Crank-side wall of a hand-cranked dough sheeter; 50,000 a year. Datum: y from the base's middle, z from the worktop, x outward from the inner face.

- Base: z 8.5; M4 screws at x 7.7, y ±18, from below into clinch nuts pressed into 5.4 mm holes in this wall.
- Bearing bush, 16 mm: (30.3, 98). Shaft journal, 8 mm: (5, 98).
- M5 tie rods: (−21.4, 98), (56.7, 98).
- Cover post, 4 mm tail: (−13.7, 87.5). Clamp sleeve, 16 mm spigot: (0, 31.5).
- Guard ends, 0.6 × 4 mm: (−12.4, 111.4) at 39°, (1.8, 115.7) at −26°, (33.5, 115.7) at 26°, (47.7, 111.4) at −39°.
- Scraper ends, 0.3 × 5 mm: (0, 72.4) at −43°, (32.6, 76.8) at 34°.
- Cutter-head bracket: wraps a straight edge from (−30.5, 124), 34 mm down and forward, 28° off vertical.

A cover nests outside. Dough parts bush and journal with 270 N. The hand's 40 N acts 125 mm outboard. Brushed dry.

One pressing can hold every one of these positions, so I draw the plate from 1.2 mm S355 steel and chrome it. The shaft journal presses on the bare hole with 270 / (8 × 1.2) = 28 MPa. That is acceptable, since the shaft turns only when the gap is set.

A rim 6 mm deep runs round the outline, stiffens the sheet and receives the cover. At the bottom it widens to a flange 14 mm deep and 55 mm long for the base screws. The clamp reacts the hand's load at one hole in thin sheet, so an arched rib, 1 mm high, frames that hole on three sides.

The bush hole is 16.0 mm for a press fit and the journal hole 8.15 mm. They are pierced after drawing, which keeps their spacing true. The guards' and scrapers' ends enter 1.2 mm slots, 0.15 to 0.5 mm longer than the ends are wide, and need no screws.

CAD program (FreeCAD, mm):

```python
"""Crank side plate. Drawn with x outward from the inner face, then mirrored: in the result, outward is -x."""

import FreeCAD as App
import Part
from FreeCAD import Vector
from math import cos, radians, sin, tan

INSIDE, PLATE_T, PLATE_BEND, RIM = 71, 1.2, 1.2, 6
RUN = 0.15
FLOOR, TOP, LEG_HALF, LEG_TAPER = 8.5, 124, 31, 4.5
SLANT_Y, SLANT = -30.5, 28  # the edge that the head slides down
FOOT_REACH, FOOT_HALF = 14, 27.5  # the flange that stands on the base
RIB_HALF, RIB_FOOT, RIB_ARCH, RIB_R, RIB_H = 15, 15.5, 48, 4.3, 1
CLAMP_Z = 31.5
SPIGOT_D = 16
COVER_FOOT = 11.5
POST_TAIL = 4
SIDE_POST = (-13.7, 87.5)
ROD_D = 5
SCREW_X = 78.7
SCREW_Y = 18
CLINCH_HOLE = 5.4
DIAL_Y, AXIS_Z, CENTRES, OFFSET = 5, 98, 25.3, 1.1  # the gap runs from 0.2 to 2.4, and the dough opens it by 0.2 of play
DRIVE_Y, NIP_Y = DIAL_Y + CENTRES, DIAL_Y + CENTRES / 2
ROLLER_D = 24
SEAT_D = 16
TIE_HALF = 39
JOURNAL_D = 8
GUARD = dict(t=0.6, r=1.5, heading=26, flats=(9.5, 26.5, 8), bends=(-65, -51), tabs=((1, 10, 4), (0, 4.5, 4)), play=0.5)
FRONT_SCRAPER = dict(t=0.3, r=2.3, heading=255, flats=(16.2, 3, 37), bends=(-60, -58), tabs=((2, 3, 5),), play=0.25)
REAR_SCRAPER = dict(t=0.3, r=2.3, heading=285, flats=(10, 2, 35.7), bends=(55, 54), tabs=((2, 3, 5),), play=0.15)
SCRAPE_AT = 40
EDGE_NOSE = 3.5
EDGE_LAND = 0.2

X, Z = Vector(1, 0, 0), Vector(0, 0, 1)


def polar(r, angle):
    return Vector(0, r * cos(radians(angle)), r * sin(radians(angle)))


def slant(down, out=0):
    """(y, z) of a point so far down the sheeter's slanted edge, and so far out from it."""
    point = Vector(0, SLANT_Y, TOP) + polar(down, 270 - SLANT) + polar(out, 180 - SLANT)
    return point.y, point.z


SIDE_TIES = [(NIP_Y - TIE_HALF, AXIS_Z), (NIP_Y + TIE_HALF, AXIS_Z)]
GUARDS_AT = [App.Placement(Vector(0, NIP_Y, 113.7), App.Rotation(Z, turn)) * App.Placement(Vector(0, 11.8, 0), App.Rotation())
             for turn in (180, 0)]
SCRAPE = polar(ROLLER_D / 2 + EDGE_LAND / 2 - 0.02, SCRAPE_AT)
FRONT_NOSE = polar(EDGE_NOSE, FRONT_SCRAPER["heading"])
REAR_NOSE = polar(EDGE_NOSE, REAR_SCRAPER["heading"])
FRONT_SCRAPER_AT = App.Placement(
    Vector(0, DIAL_Y + SCRAPE.y + FRONT_NOSE.y, AXIS_Z + OFFSET - SCRAPE.z + FRONT_NOSE.z), App.Rotation())
REAR_SCRAPER_AT = App.Placement(
    Vector(0, DRIVE_Y - SCRAPE.y + REAR_NOSE.y, AXIS_Z - SCRAPE.z + REAR_NOSE.z), App.Rotation())
SCRAPERS = [(FRONT_SCRAPER, FRONT_SCRAPER_AT), (REAR_SCRAPER, REAR_SCRAPER_AT)]
SIDE_STRIPS = [(GUARD, at) for at in GUARDS_AT] + SCRAPERS


def flats(strip):
    """A placement at the start of each flat of a strip: x along the strip's length, y along the flat."""
    at, heading, places = Vector(0, 0, 0), strip["heading"], []
    for flat, bend in zip(strip["flats"], (*strip["bends"], 0)):
        places.append(App.Placement(at, App.Rotation(X, heading)))
        chord = 2 * (strip["r"] + strip["t"] / 2) * sin(radians(abs(bend) / 2))
        at = at + polar(flat, heading) + polar(chord, heading + bend / 2)
        heading += bend
    return places


def slots(strips):
    """The two end centres of the slot for each tab."""
    return [[(at * flats(strip)[index]).multVec(Vector(0, along + end * (width + strip["play"] - PLATE_T) / 2, 0))
             for end in (-1, 1)]
            for strip, at in strips for index, along, width in strip["tabs"]]


def outline(corners, inset):
    """The rounded outline, drawn at x = inset and moved in by as much."""
    arcs = []
    for before, corner, after in zip(corners[-1:] + corners[:-1], corners, corners[1:] + corners[:1]):
        at, r = Vector(inset, *corner[:2]), corner[2]
        back = (Vector(inset, *before[:2]) - at).normalize()
        ahead = (Vector(inset, *after[:2]) - at).normalize()
        half = back.getAngle(ahead) / 2
        start, end = at + back * (r / tan(half)), at + ahead * (r / tan(half))
        middle = at + (back + ahead).normalize() * (r / sin(half) - r)
        arcs.append((start, middle, end))
    last = arcs[-1][2]
    edges = []
    for start, middle, end in arcs:
        edges += [Part.LineSegment(last, start).toShape(), Part.Arc(start, middle, end).toShape()]
        last = end
    shape = Part.Face(Part.Wire(edges))
    return shape.makeOffset2D(-inset) if inset else shape


def leg(z):
    return LEG_HALF - (z - FLOOR) * tan(radians(LEG_TAPER))


def side_corners(floor=FLOOR, r=3):
    """(y, z, radius) round a side plate."""
    return [(-leg(floor), floor, r), (leg(floor), floor, r), (leg(70), 70, 13), (54, 74, 5), (64.5, 86, 5), (64.5, 105, 5), (41.5, TOP, 5),
            (*slant(0), 5), (*slant(34), 5), (-leg(79), 79, 24)]


def plate_form(corners, inset):
    form = outline(corners, inset).extrude(Vector(FOOT_REACH + 2, 0, 0))
    base = min(form.Faces, key=lambda face: face.CenterOfMass.x)
    return form.makeFillet(PLATE_BEND + PLATE_T - inset, base.Edges)


def rib(inset):
    """The arched stiffening rib round the clamp hole."""
    x, r = RIB_R - RIB_H, RIB_R - inset
    section = Part.Face(Part.Wire(Part.makeCircle(r, Vector(x, -RIB_HALF, RIB_ARCH), Z)))
    bead = [section.revolve(Vector(x, 0, RIB_ARCH), Vector(-1, 0, 0), 180)]
    for y in (-RIB_HALF, RIB_HALF):
        bead.append(Part.makeCylinder(r, RIB_ARCH - RIB_FOOT, Vector(x, y, RIB_FOOT), Z))
        bead.append(Part.makeSphere(r, Vector(x, y, RIB_FOOT), Z, -90, 0, 360))
    return bead[0].multiFuse(bead[1:])


def side_plate_form(inset):
    return plate_form(side_corners(), inset).fuse(rib(inset))


def side_plate_holes():
    """(y, z, diameter)"""
    shared = [(*SIDE_POST, POST_TAIL + 0.1)] + [(*at, ROD_D + 0.1) for at in SIDE_TIES]
    return shared + [(DIAL_Y, AXIS_Z, JOURNAL_D + RUN), (DRIVE_Y, AXIS_Z, SEAT_D), (0, CLAMP_Z, SPIGOT_D + 0.1)]


plate = side_plate_form(0).cut(side_plate_form(PLATE_T))

# trimmed to the rim, and the foot at its lower end
foot = Part.makeBox(2 * FOOT_REACH, 2 * FOOT_HALF, COVER_FOOT, Vector(-FOOT_REACH, -FOOT_HALF, 0))
foot = foot.makeFillet(3, [edge for edge in foot.Edges if edge.BoundBox.ZLength > COVER_FOOT / 2])
trim = Part.makeBox(2 * RIM, 2 * TOP, TOP + 1, Vector(-RIM, -TOP, 0)).fuse(foot)
plate = plate.common(trim)

for y, z, d in side_plate_holes():
    plate = plate.cut(Part.makeCylinder(d / 2, 4 * PLATE_T, Vector(-2 * PLATE_T, y, z), X))

for start, end in slots(SIDE_STRIPS):
    ahead = (end - start).normalize() * (PLATE_T / 2)
    aside = X.cross(ahead)
    slot = Part.Face(Part.Wire([
        Part.Arc(start + aside, start - ahead, start - aside).toShape(),
        Part.LineSegment(start - aside, end - aside).toShape(),
        Part.Arc(end - aside, end + ahead, end + aside).toShape(),
        Part.LineSegment(end + aside, start + aside).toShape(),
    ]))
    slot.translate(Vector(-2 * PLATE_T, 0, 0))
    plate = plate.cut(slot.extrude(Vector(4 * PLATE_T, 0, 0)))

for y in (-SCREW_Y, SCREW_Y):
    plate = plate.cut(Part.makeCylinder(CLINCH_HOLE / 2, 4 * PLATE_T, Vector(SCREW_X - INSIDE, y, FLOOR - 2 * PLATE_T), Z))

result = plate.removeSplitter().mirror(Vector(0, 0, 0), X)
Part.show(result)
```
